Design the lid of a servo gearbox, which also bolts the servo to a robot arm. Datum: output axis, z = 0 on the joint with the case, z outwards, x towards the motor.

- Case: 58 × 40 mm, x −20 to 38. M2.5 screws at x −17 and 35, y ±17; 2.5 mm dowels at x 4, y ±17.
- A window in the case's end at x −20 must be closed: 26 mm wide at z −20, widening by 1.5° a side up to the joint.
- Motor: 35.8 mm across, front at x 38, axis at y 0, z −15.5. It rises to z 2.4, so the lid's edge must stand clear of its front.
- Output bush: 12 mm outside, 8 long, flange 16 × 2 with its inner face at z 0; 480 N.
- Pinion bushes: 4.5 mm outside at (25.6, −10.0), flange seat z −5; 5.5 mm at (14.5, −8.1) and (16.5, 6.1), flange seats z 0.
- Bracket: flat plate at z 5, hole 22 mm on the output axis, M4 screws at x −11 and 29, y ±14. Long screws must not reach the gears.
- Torque to the bracket: 11.8 N·m. Yearly need: 3,000.

The lid carries four bearings and the whole reaction torque, yet must stay light. Die-cast A380 forms its many bosses in one piece, and the bearing seats are then cut from the inner side in one holding, so they agree with each other.

The plate is only 2 mm thick. Four outer bosses, 3 mm high, lift the bracket clear of the cover screws and of the 2.8 mm bosses over two of the pinion bushes. Pads 5 mm deep inside make room for blind M4 holes: 1.2 mm of metal remains beyond the drill's point.

A central boss 6 mm high holds the output bush, and, at less than 20 mm across, passes into the bracket's hole.

A tongue closes the window with 0.25 mm of clearance at its edges. It tapers from 2.4 to 1.4 mm, so it leaves the die easily.

One dowel enters a round hole and the other a slot along the line between them. The slot forgives spacing errors but still resists turning.

CAD program (CadQuery, mm):

```python
"""Cover. Its z starts at the case's back, so the joint with the case, the brief's z = 0, lies at z = CASE_H = 25."""

import math
import cadquery as cq

LEAD_IN = 0.3  # chamfer on seats and spigots
DRILL_POINT = 140
CASE_L, CASE_W, CASE_H = 58, 40, 25
CASE_R = 2.5
ROOT_R = 0.8
FREE_END = -20  # from the output axis
MOTOR_END = FREE_END + CASE_L
DRAFT_OUT, DRAFT_IN, DRAFT_BOSS = 1, 2, 6
WINDOW_W, WINDOW_SILL, WINDOW_DRAFT = 26, 5, 1.5  # the motor's screws ride through it on a straight driver
FIXING_X, FIXING_Y = 40, 28
FIXINGS = [(FREE_END + CASE_L / 2 + i * FIXING_X / 2, j * FIXING_Y / 2) for i in (-1, 1) for j in (-1, 1)]
FIXING_BOSS_D = 7.6
CORNER_INSET = 3
CORNERS = [(x, j * (CASE_W / 2 - CORNER_INSET)) for x in (FREE_END + CORNER_INSET, MOTOR_END - CORNER_INSET) for j in (-1, 1)]
DOWEL_X = 4
DOWEL_D = 2.5
DOWEL_SLIP = 0.02
DOWEL_SLOT = 0.6
DOWELS = [(DOWEL_X, j * (CASE_W / 2 - CORNER_INSET)) for j in (-1, 1)]
CORNER_CLEAR = 2.9
BOSS_EDGE_R = 0.5
COVER_T, COVER_EDGE_R, SEAM = 2, 0.6, 0.25
MOTOR_ROOM, MOTOR_ROOM_W, MOTOR_ROOM_ANGLE = 0.4, 19, 15  # the cover's edge stands back behind the motor's face
TONGUE_ROOT, TONGUE_TIP = 2.4, 1.4
COVER_BOSS_H, COVER_PAD_H, COVER_PAD_D, COVER_SHAFT_BOSS_D = 3, 5, 6.2, 8
MOUNT_THREAD, MOUNT_DRILL = 4, 3.3  # four M4 on 40 x 28 take the user's screws
MOUNT_THREAD_DEPTH, MOUNT_DRILL_DEPTH = 7, 8.2  # blind, so that no screw reaches the gears
PILOT_D, PILOT_H = 20, 6
COVER_FACE = CASE_H + COVER_T
MOUNT_FACE = COVER_FACE + COVER_BOSS_H
PAD_FACE = CASE_H - COVER_PAD_H
BUSH_OD = 12
BUSH_T = 2
BUSH_POCKET = 16.6
SMALL_BUSH, MEDIUM_BUSH = (3, 4.5, 7), (4, 5.5, 9)  # wrapped bushes of the pinions, ISO 3547: bore, seat, flange
WRAPPED_T = 0.75
BUSH_MOUTH, WRAPPED_MOUTH = 0.5, WRAPPED_T  # chamfers of the seats, which clear the root of a flange and the bend of a wrapped one
SEAT_DEPTH = 3.5
REAM_STOCK, REAM_SHORT = 0.2, 0.5
WORM_MODULE = 0.5
WORM_D = 6.5
WORM_WHEEL_TEETH = 27
WORM_ANGLE = math.degrees(math.asin(WORM_MODULE / WORM_D))  # 4.4 degrees: it locks from a friction of 0.073
WORM_LEAD = math.pi * WORM_MODULE / math.cos(math.radians(WORM_ANGLE))
WORM_WHEEL_D = WORM_WHEEL_TEETH * WORM_LEAD / math.pi
FIRST_MODULE = 0.5
FIRST_PINION_TEETH = 12
SECOND_WHEEL_TEETH = 33
SECOND_MODULE = 0.7
SECOND_PINION_TEETH = 10
THIRD_WHEEL_TEETH = 31
OUTPUT_MODULE = 0.8
THIRD_PINION_TEETH = 11
OUTPUT_GEAR_TEETH = 33
FIRST_CENTRES = FIRST_MODULE * (FIRST_PINION_TEETH + SECOND_WHEEL_TEETH) / 2
SECOND_CENTRES = SECOND_MODULE * (SECOND_PINION_TEETH + THIRD_WHEEL_TEETH) / 2
OUTPUT_CENTRES = OUTPUT_MODULE * (THIRD_PINION_TEETH + OUTPUT_GEAR_TEETH) / 2
FIRST_X, SECOND_BEARING = 25.6, 170  # the first shaft, and the direction from it to the second


def polar(centre, radius, degrees):
    return centre[0] + radius * math.cos(math.radians(degrees)), centre[1] + radius * math.sin(math.radians(degrees))


def bearing(start, end):
    return math.degrees(math.atan2(end[1] - start[1], end[0] - start[0]))


OUTPUT_AT = (0, 0)
FIRST_AT = (FIRST_X, -(WORM_D + WORM_WHEEL_D) / 2)
SECOND_AT = polar(FIRST_AT, FIRST_CENTRES, SECOND_BEARING)
SECOND_SPAN = math.dist(OUTPUT_AT, SECOND_AT)
THIRD_SWING = math.degrees(math.acos((OUTPUT_CENTRES**2 + SECOND_SPAN**2 - SECOND_CENTRES**2) / (2 * OUTPUT_CENTRES * SECOND_SPAN)))
THIRD_AT = polar(OUTPUT_AT, OUTPUT_CENTRES, bearing(OUTPUT_AT, SECOND_AT) + THIRD_SWING)
SHAFTS = [(FIRST_AT, SMALL_BUSH, PAD_FACE), (SECOND_AT, MEDIUM_BUSH, CASE_H), (THIRD_AT, MEDIUM_BUSH, CASE_H)]  # place, bush, its seat in the cover


def slope(degrees):
    return math.tan(math.radians(degrees))


def turned(outline):
    """A solid of revolution about z from (radius, z) corners."""
    return cq.Workplane("XZ").polyline(outline).close().revolve(360, (0, 0, 0), (0, 1, 0))


def blind_hole(d, depth, drill_d, drill_depth, flat=False, mouth=LEAD_IN):
    """A reamed or tapped hole below z = 0: lead-in, finished length, and the drill's end."""
    point = 0 if flat else drill_d / 2 / slope(DRILL_POINT / 2)
    return turned([(0, 0), (d / 2 + mouth, 0), (d / 2, -mouth), (d / 2, -depth), (drill_d / 2, -depth), (drill_d / 2, -drill_depth), (0, -drill_depth - point)])


def wrapped_seat(d):
    """The blind seat of a pinion's bush, H7."""
    return blind_hole(d, SEAT_DEPTH, d - REAM_STOCK, SEAT_DEPTH + REAM_SHORT, flat=True, mouth=WRAPPED_MOUTH)


def through_hole(d, length, mouth=LEAD_IN):
    """A hole below z = 0 with a lead-in at its mouth."""
    return turned([(0, 0), (d / 2 + mouth, 0), (d / 2, -mouth), (d / 2, -length), (0, -length)])


def from_below(hole, place, z):
    """A hole turned over, its mouth at a place and height."""
    return hole.rotate((0, 0, 0), (1, 0, 0), 180).translate((*place, z))


def boss(d, height, edge=0):
    """A cast boss on z = 0, d across at its foot, its top edge rounded."""
    top = (d / 2 - abs(height) * slope(DRAFT_BOSS), height)
    solid = turned([(0, 0), (d / 2, 0), top, (0, height)])
    return solid.faces(">Z").edges().fillet(edge) if edge else solid


def edges_at(z, inside):
    """Selects the edges at one height that lie inside the gearbox's outline by more than a margin."""
    return cq.selectors.BoxSelector(
        (FREE_END + inside, -CASE_W / 2 + inside, z - 1e-3),
        (MOTOR_END - inside, CASE_W / 2 - inside, z + 1e-3),
    )


def cover_outside():
    """The cover's plate and outer bosses, as its die's cavity forms them."""
    wide = MOTOR_ROOM_W / 2
    narrow = wide - MOTOR_ROOM / slope(MOTOR_ROOM_ANGLE)
    edge = CASE_L / 2
    motor_room = [(edge, -wide), (edge, wide), (edge - MOTOR_ROOM, narrow), (edge - MOTOR_ROOM, -narrow), (edge, -wide)]
    plate = (
        cq.Sketch()
        .rect(CASE_L, CASE_W)
        .vertices()
        .fillet(CASE_R)
        .reset()
        .polygon(motor_room, mode="s")  # room for the motor's face
    )
    outside = (
        cq.Workplane("XY", origin=(FREE_END + CASE_L / 2, 0, CASE_H))
        .placeSketch(plate)
        .extrude(COVER_T, taper=DRAFT_IN)
        .faces(">Z")
        .edges()
        .fillet(COVER_EDGE_R)
    )
    for place in FIXINGS:
        outside = outside.union(boss(FIXING_BOSS_D - 0.6, COVER_BOSS_H).translate((*place, COVER_FACE)))
    for place in (SECOND_AT, THIRD_AT):
        outside = outside.union(boss(COVER_SHAFT_BOSS_D, COVER_BOSS_H - 0.2, BOSS_EDGE_R).translate((*place, COVER_FACE)))
    outside = outside.union(boss(PILOT_D, PILOT_H).translate((0, 0, COVER_FACE)))
    outside = outside.edges(edges_at(COVER_FACE, CASE_R - 0.5)).fillet(COVER_EDGE_R)
    return outside.faces(">Z").edges().fillet(COVER_EDGE_R)


def cover_tongue():
    """The tongue that closes the case's window."""
    tip = WINDOW_SILL + SEAM
    length = CASE_H - tip
    narrow = WINDOW_W / 2 - SEAM
    wide = narrow + length * slope(WINDOW_DRAFT)
    face_on = (
        cq.Workplane("YZ", origin=(FREE_END, 0, 0))
        .polyline([(-narrow, tip), (narrow, tip), (wide, CASE_H), (-wide, CASE_H)])
        .close()
        .extrude(2 * TONGUE_ROOT)
        .edges("|X")
        .edges("<Z")
        .fillet(ROOT_R)
    )
    lean, heel = FREE_END + length * slope(DRAFT_OUT), (FREE_END + TONGUE_ROOT, CASE_H)
    side = (
        cq.Workplane("XZ")
        .polyline([(lean, tip), (lean + TONGUE_TIP, tip), heel, (heel[0] + 1, CASE_H), (heel[0] + 1, CASE_H + 1), (FREE_END, CASE_H)])
        .close()
        .extrude(CASE_W / 2, both=True)
        .edges(cq.selectors.NearestToPointSelector((heel[0], 0, heel[1])))
        .fillet(ROOT_R)
    )
    return face_on.intersect(side)


def cover_casting():
    """The cover as cast: plate, tongue and bosses."""
    casting = cover_outside()
    for place in FIXINGS:  # close the mounting holes
        casting = casting.union(boss(COVER_PAD_D, -COVER_PAD_H).translate((*place, CASE_H)))
    casting = casting.union(boss(COVER_SHAFT_BOSS_D, -COVER_PAD_H).translate((*FIRST_AT, CASE_H)))
    casting = casting.edges(edges_at(CASE_H, CASE_R - 0.5)).fillet(BOSS_EDGE_R)
    return casting.union(cover_tongue())


cover = cover_casting()

# seat of the front bush, 12 H7
cover = cover.cut(cq.Workplane("XY", origin=(0, 0, CASE_H)).circle(BUSH_POCKET / 2).extrude(BUSH_T))
cover = cover.cut(from_below(through_hole(BUSH_OD, PILOT_H, BUSH_MOUTH), OUTPUT_AT, COVER_FACE))

for place, (_, seat, _), face in SHAFTS:
    cover = cover.cut(from_below(wrapped_seat(seat), place, face))

# dowel hole and slot
cover = cover.cut(from_below(through_hole(DOWEL_D + DOWEL_SLIP, COVER_T), DOWELS[0], CASE_H))
slot_x, slot_y = DOWELS[1]
cover = cover.cut(
    cq.Workplane("XY", origin=(slot_x, slot_y, CASE_H))
    .slot2D(DOWEL_SLOT + DOWEL_D + DOWEL_SLIP, DOWEL_D + DOWEL_SLIP, 90)
    .extrude(COVER_T)
)
cover = cover.edges(
    cq.selectors.BoxSelector((slot_x - 2, slot_y - 2, CASE_H - 0.01), (slot_x + 2, slot_y + 2, CASE_H + 0.01))
).chamfer(LEAD_IN)

for place in FIXINGS:
    cover = cover.cut(blind_hole(MOUNT_THREAD, MOUNT_THREAD_DEPTH, MOUNT_DRILL, MOUNT_DRILL_DEPTH).translate((*place, MOUNT_FACE)))

cover = cover.cut(cq.Workplane("XY", origin=(0, 0, CASE_H)).pushPoints(CORNERS).circle(CORNER_CLEAR / 2).extrude(COVER_T))

result = cover
```
